A conveyor's belt, 300 mm wide and 2 mm thick, slides over this part with up to 5 kg of plant pots on it. Wet compost falls on it, and it is wiped with a damp cloth.

Datum: the centre of the sliding surface.
- Two aluminium side profiles, 1,380 mm long and 40 mm high, stand with their inner faces 276 mm apart and their tops level with the surface. Each has M5 threads 23 mm below it, at 75, 275 and 475 mm to both sides of the middle.
- Rollers of 46 mm diameter lie at each end, 725 mm from the middle, their tops level with the surface.
- The returning belt passes 46 mm below the surface.
- The part should also hold the two profiles parallel.

100 a year.

The belt rubs this surface all day with grit under it. Paint would wear through and plain steel would rust, so I use bare 304 stainless, 2 mm thick.

It is a channel: a flat 276 mm wide between the profiles, with a 33 mm lip bent down at each side. The lips stiffen the sheet and are its fixing faces. Six 5.5 mm holes in each match the profiles' threads, and screwing both lips up sets the profiles parallel. The lips end 13 mm above the returning belt.

With the profiles' tops level, the belt's outer 12 mm on each side run on them, so the bed needn't be as wide as the belt.

The length is 1,380 mm, equal to the profiles, and leaves 12 mm to each roller. Laser cutting and two bends make it, with nothing to weld or coat.

CAD program (build123d, mm):

```python
"""Slider bed. The origin lies 23 mm below the centre of the sliding surface, at the height of the rollers' axes; x runs along the belt and z up."""

import math
from collections import namedtuple
from build123d import *

FRAME_HALF = 158
ROLLER_D = 46
SIDE_W = 20
SIDE_L = 1380
BED_T = 2
BED_LIP = 33
BED_SCREW_XS = (-475, -275, -75, 75, 275, 475)
PITCH = {3: 0.5, 4: 0.7, 5: 0.8, 6: 1.0, 8: 1.25, 10: 1.5, 12: 1.75}
CLEAR = {3: 3.4, 4: 4.5, 5: 5.5, 6: 6.6, 8: 9, 10: 11}
REAM_LEAD_IN = 0.3
Z = Vector(0, 0, 1)


def tan(angle):
    return math.tan(math.radians(angle))


def spot(at, up=Z, x=None):
    return Plane(origin=at, z_dir=up, x_dir=x).location


def outline(points, radius=0):
    """A polygon as a face; a third number on a point is that corner's own radius."""
    face = Face(Wire.make_polygon([p[:2] for p in points]))
    face = face if face.normal_at().Z > 0 else -face
    for p in points:
        if r := (p[2] if len(p) > 2 else radius):
            face = face.fillet_2d(r, [min(face.vertices(), key=lambda v: (Vector(v) - Vector(p[:2])).length)])
    return face


def panel(x0, x1, y0, y1, radius=0):
    return outline([(x0, y0), (x1, y0), (x1, y1), (x0, y1)], radius)


def pierce(points, d):
    """Round holes in the open sketch."""
    with Locations(*points):
        Circle(d / 2, mode=Mode.SUBTRACT)


def section(outside, inside=None):
    """The half section of a round piece, to be revolved about Z."""
    inside = inside or [(0, outside[0][1]), (0, outside[-1][1])]
    return Face(Wire.make_polygon([(r, 0, z) for r, z in [*outside, *inside[::-1]]]))


def drill_depth(bore):
    """How deep the drill's full diameter goes."""
    return bore.depth + (0 if not bore.blind else 2 * PITCH[bore.d] if bore.kind == "tap" else 1 if bore.kind == "ream" else 0)


def drill(bores):
    """Cuts these holes in the open part."""
    cuts = []
    for b in bores:
        r, deep = b.d / 2, drill_depth(b)
        core = {"tap": r - PITCH.get(b.d, 0) / 2, "ream": r - 0.03}.get(b.kind, r)
        line = [(r, -1), (r, b.depth)]
        if b.kind == "sink":  # ISO 10642
            head, r = 1.12 * b.d, CLEAR[b.d] / 2
            line = [(head, -1), (head, 0), (r, head - r), (r, b.depth)]
        if b.kind == "ream":
            line = [(r + REAM_LEAD_IN, -1), (r + REAM_LEAD_IN, 0), (r, REAM_LEAD_IN), (r, b.depth)]
        if deep > b.depth:
            line += [(core, b.depth), (core, deep)]
        cuts.append(spot(b.at, b.along) * Solid.revolve(section(line, [(0, -1), (0, deep + 0.6 * core * b.blind)]), 360, Axis.Z))
    add(cuts, mode=Mode.SUBTRACT)


Sheet = namedtuple("Sheet", "flat t bends base place bores", defaults=((), (0, 0), Plane.XY, ()))
K_FACTOR = 0.38


def allowance(t, angle=90):
    return math.radians(abs(angle)) * t * (1 + K_FACTOR)


def setback(t, angle=90):
    """How much nearer than the outer corner a bend's middle line lies, in the flat."""
    return 2 * t * tan(abs(angle) / 2) - allowance(t, angle) / 2


def fold(sheet):
    """Adds the sheet to the open part: its flat panels, and a curved strip for each bend."""
    t, zones = sheet.t, []
    for a, b, angle in sheet.bends:
        a, b = Vector(a), Vector(b)
        across = (b - a).normalized().cross(Z) * allowance(t, angle) / 2
        zones.append((Face(Wire.make_polygon([a - across, b - across, b + across, a + across])), across, angle))
    flat = sheet.flat.faces()[0]
    panels = (flat - [zone for zone, _, _ in zones]).faces() if zones else [flat]
    under = lambda point: next(k for k, face in enumerate(panels) if face.is_inside(point))
    places, solids = {under(sheet.base) if zones else 0: sheet.place.location}, []
    strips = [(strip, across, angle) for zone, across, angle in zones for strip in (flat & zone).faces()]
    while strips:
        strip, across, angle = strips.pop(0)
        mid = strip.center()
        across = across if under(mid - across * 1.01) in places else -across
        if (parent := under(mid - across * 1.01)) not in places:
            strips.append((strip, across, angle))
            continue
        along = across.normalized().cross(Z) * math.copysign(1, angle)
        centre = mid - across + Z * (2 * t if angle > 0 else -t)
        ends = [mid - across + along * (side * strip.area / across.length / 4) for side in (-1, 1)]
        start = Face(Wire.make_polygon([*ends, ends[1] + Z * t, ends[0] + Z * t]))
        solids.append(places[parent] * Solid.revolve(start, abs(angle), Axis(centre, along)))
        places[under(mid + across * 1.01)] = places[parent] * Pos(centre) * Location((0, 0, 0), tuple(along), abs(angle)) * Pos(-centre - across * 2)
    add(solids + [places[k] * Solid.extrude(face, Z * t) for k, face in enumerate(panels)])
    if sheet.bores:
        drill(sheet.bores)


BED_Z = ROLLER_D / 2


def sheet_bed():
    back = setback(BED_T)
    bend = FRAME_HALF - SIDE_W - back
    with BuildSketch() as flat:
        add(panel(-SIDE_L / 2, SIDE_L / 2, -bend - BED_LIP + back, bend + BED_LIP - back, 3))
        pierce([(x, s * (bend + BED_Z - back)) for x in BED_SCREW_XS for s in (-1, 1)], CLEAR[5])
    return Sheet(flat.sketch, BED_T, [((-SIDE_L / 2, s * bend), (SIDE_L / 2, s * bend), -90) for s in (-1, 1)], (0, 0), Plane.XY.offset(BED_Z - BED_T))


sheet = sheet_bed()

with BuildPart() as piece:
    fold(sheet)

result = piece.part
```
